This part closes the joint between a trap's outlet and a 40 mm drain pipe. Positions are from the outlet's end face, outward positive.

- Outlet: male G1 1/2 over its last 13 mm.
- Beyond the face lie a rubber seal, 44.6 mm across, up to +3, and a loose plastic ring of the same diameter up to +4.5. This part presses the ring's outer face toward the outlet.
- The pipe runs through it.
- The bath's underside is 31 mm above the pipe's axis.
- It is tightened and loosened by hand, with little room and wet fingers.
- Water up to 95 °C.
- 50,000 a year. The moulds available have no unscrewing cores.

Polypropylene, injection moulded, suits the hot water and the volume. Room above the pipe's axis is 31 mm, so the widest part is a band of 29 mm radius at the mouth. Six rounded ribs run from it to the nose, flush with the band, and give the fingers a hold.

The mouth is plain and wider than the thread for 3 mm, which centres the nut before the thread catches. About 9 mm of G1 1/2 then engages, some four turns. The thread is cut on the lathe after moulding, since the moulds can't unscrew, and ends in a 3.5 mm relief.

Past the relief, a 45 mm bore keeps the loose ring centred with 0.2 mm of play. A lip 2.5 mm thick presses on it; its 41.2 mm hole passes the pipe.

The model, in CadQuery:

```python
"""Nut, drawn from its mouth, with z outward: z = 0 lies at -15 from the outlet's end face once done up.

SOCKET_END and the values ending in _X count from a point 66 mm inside that face.
"""

import cadquery as cq
from math import radians, tan

G_R = 47.8 / 2
G_PITCH = 2.309
G_FLANK, G_ROOT = 55 / 2, 0.385  # its flank angle, and its width at the root
FEMALE_R, RIDGE_R, RIDGE_DRAFT = G_R + 0.2, 45 / 2, 0.22  # its inside thread at full depth, in a drafted bore of 45 to 45.44
RUN_OUT = 3.5  # the inside threads are cut after moulding, up to a relief, for want of unscrewing cores
RIBS = 6
SOCKET_END = 66
SOCKET_TURNS = 6
NUT_L, NUT_R, NUT_BAND_R, NUT_BAND_L, NUT_TAPER, NUT_ROUND, NUT_TURN = 22, 26.8, 29, 5, 0.8, 3, 51
NUT_RIB = [(2, 28.9, 1.9), (10, 28.6, 1.8), (15, 27.7, 1.5), (19.5, 25.8, 1)]  # flush with the band, fading into the nose
NUT_LIP, NUT_HOLE_R, NUT_MOUTH, NUT_THREAD_L, NUT_TURNS = 2.5, 20.6, 3, 14.5, 7
WEDGE_L = 7.5
WEDGE_NOSE = 4
WEDGE_SQUEEZE = 0.5
SLIP_T = 1.5
WEDGE_X = SOCKET_END - WEDGE_NOSE - WEDGE_SQUEEZE
NUT_X = WEDGE_X + WEDGE_L + SLIP_T + NUT_LIP - NUT_L


def slope(angle):
    return tan(radians(angle))


def turned(profile, rounds=()):
    """Revolves (r, z) corners about z; rounds: (corner's number, radius)."""
    section = cq.Sketch().polygon(profile + profile[:1])
    for k, radius in rounds:
        corner = cq.selectors.NearestToPointSelector((*profile[k], 0))
        section = section.vertices(corner).fillet(radius).reset()
    return cq.Workplane("XZ").placeSketch(section).revolve(360, (0, 0, 0), (0, 1, 0))


def helix(half, z, turns):
    """Single turns of a right-hand G1 1/2 thread that starts on +x at height z; half: (r, z) corners of the upper flank."""
    path = cq.Wire.makeHelix(G_PITCH, G_PITCH, G_R)
    turn = (
        cq.Workplane("XZ")
        .polyline(half + [(r, -h) for r, h in half[::-1]])
        .close()
        .sweep(path, isFrenet=True)
    )
    return [turn.translate((0, 0, z + k * G_PITCH)) for k in range(turns)]


def thread_groove(root, past):
    """The upper flank of a groove, from its root to a radius past the crests."""
    return [(root, G_ROOT / 2), (past, G_ROOT / 2 + abs(past - root) * slope(G_FLANK))]


FEMALE_GROOVE = thread_groove(FEMALE_R, RIDGE_R - 0.1)


def rib(rows):
    """A rounded grip rib through rows of z, crest and half width."""
    sections = [
        cq.Workplane("XY", origin=(crest - half - 0.5, 0, z)).slot2D(1 + 2 * half, 2 * half).val()
        for z, crest, half in rows
    ]
    return cq.Workplane(obj=cq.Solid.makeLoft(sections))


SOCKET_THREAD_X = SOCKET_END - (SOCKET_TURNS - 0.5) * G_PITCH


def nut_moulding():
    lip = NUT_L - NUT_LIP
    nut = turned([(0, 0), (NUT_BAND_R, 0), (NUT_BAND_R - 0.1, NUT_BAND_L), (NUT_R, NUT_BAND_L + 2), (NUT_R - NUT_TAPER, NUT_L), (0, NUT_L)],
                 [(2, 3), (3, 1.5), (4, NUT_ROUND)])
    bar = rib(NUT_RIB)
    for k in range(RIBS):
        nut = nut.union(bar.rotate((0, 0, 0), (0, 0, 1), k * 360 / RIBS))
    return nut.cut(turned([(0, 0), (FEMALE_R + 0.9, 0), (FEMALE_R + 0.5, NUT_MOUTH), (RIDGE_R + RIDGE_DRAFT, NUT_MOUTH + 2), (RIDGE_R, lip),
                           (NUT_HOLE_R + 0.05, lip), (NUT_HOLE_R, NUT_L), (0, NUT_L)]))


NUT_THREAD_Z = SOCKET_THREAD_X - NUT_X + G_PITCH * (NUT_TURN / 360 - 1.5)  # in step with the outlet's thread

relief = cq.Workplane("XY", origin=(0, 0, NUT_THREAD_L)).circle(FEMALE_R + 0.1).extrude(RUN_OUT)
piece = nut_moulding().cut(relief)
for turn in helix(FEMALE_GROOVE, NUT_THREAD_Z, NUT_TURNS):
    piece = piece.cut(turn)

result = piece
```
